A folding propeller blade turns on this pin. Let z = 0 be the hub plate's underside. The plate is 8 mm thick with a 12 mm hole, in which the pin must sit fast. The blade's bush, bored 12 mm, turns on it from z = 10.5 to 32.5. Above, a bridge has a blind 12 mm seat from z = 34 to 37, then 3 mm of metal with a hole for an M6 × 12 bolt, which must draw the bridge down onto the pin. Below the plate the motor's spinning crown lies 4 mm away and turns with the hub. The blade pulls sideways with 4.9 kN at z = 21.5. Rain and spray reach the pin. We use 1,800 a year.

With supports at the middle of each seat, the 4.9 kN, spread along the bush, bend the pin with about 25 N m. Its section, 11.94 mm outside and 5 mm inside, has a modulus of 162 mm³, so it sees 153 MPa. Stainless 303 holds that, resists the spray and turns well, which matters at 1,800 a year.

The pin is 12.03 mm in the hub plate, a press fit, and 11.94 mm above it, so the blade swings freely and the bridge drops on. A head 16 mm across and 2.5 mm high bears under the plate and stays 1.5 mm off the motor's crown. It stops the bolt from pulling the pin through.

The top ends at z = 37, on the floor of the bridge's seat, so the bolt clamps metal on metal and never squeezes the blade. The thread is 12 mm deep for the bolt's 9 mm; the 5 mm core runs right through and saves mass.

The model, in FreeCAD:

```python
"""Blade pin. Takes the blade's pull in double shear; the bolt draws the bridge down on its end, metal on metal. The hub plate's underside, z = 0 in the brief, lies at z = 108 here."""

import FreeCAD as App
import Part
from FreeCAD import Vector

TAP_DRILL = {3: 2.5, 4: 3.3, 5: 4.2, 6: 5, 8: 6.8}
BOSS_Z = 108
HUB_T = 8
BLADE_T = 22
BLADE_WASHER = (24, 12.1, 1.5)
BLADE_SPRING = (20, 12.5, 1)  # a thin wave spring under each blade sets its friction
BLADE_Z = BOSS_Z + HUB_T + BLADE_SPRING[2] + BLADE_WASHER[2] + BLADE_T / 2
BRIDGE_END_Z = BLADE_Z + BLADE_T / 2 + BLADE_WASHER[2]
BLADE_PIN_D, BLADE_PIN_HEAD, BLADE_PIN_SEAT = 12, (16, 2.5), 3  # pressed up through the hub and seated in the bridge


def turned(points):
    """A round piece from its half section (radius, z)."""
    corners = [Vector(r, 0, z) for r, z in points]
    face = Part.Face(Part.makePolygon(corners + corners[:1]))
    return face.revolve(Vector(0, 0, 0), Vector(0, 0, 1), 360)


BLADE_PIN_TOP = BRIDGE_END_Z + BLADE_PIN_SEAT


def blade_pin_side():
    """From the tapped end to the head: 0.06 under size in bridge and bush, 0.03 over in the hub."""
    free, tight, (head, high), deck = BLADE_PIN_D / 2 - 0.03, BLADE_PIN_D / 2 + 0.015, BLADE_PIN_HEAD, BOSS_Z + HUB_T
    return [(free - 0.5, BLADE_PIN_TOP), (free, BLADE_PIN_TOP - 0.5), (free, deck), (tight, deck - 0.5), (tight, BOSS_Z), (head / 2, BOSS_Z), (head / 2, BOSS_Z - high)]


BLADE_PIN_THREAD = 12

side, core, end = blade_pin_side(), TAP_DRILL[6] / 2, BLADE_PIN_TOP - BLADE_PIN_THREAD

result = turned([*side, (core, side[-1][1]), (core, end), (3, end), (3, BLADE_PIN_TOP)])
Part.show(result)
```
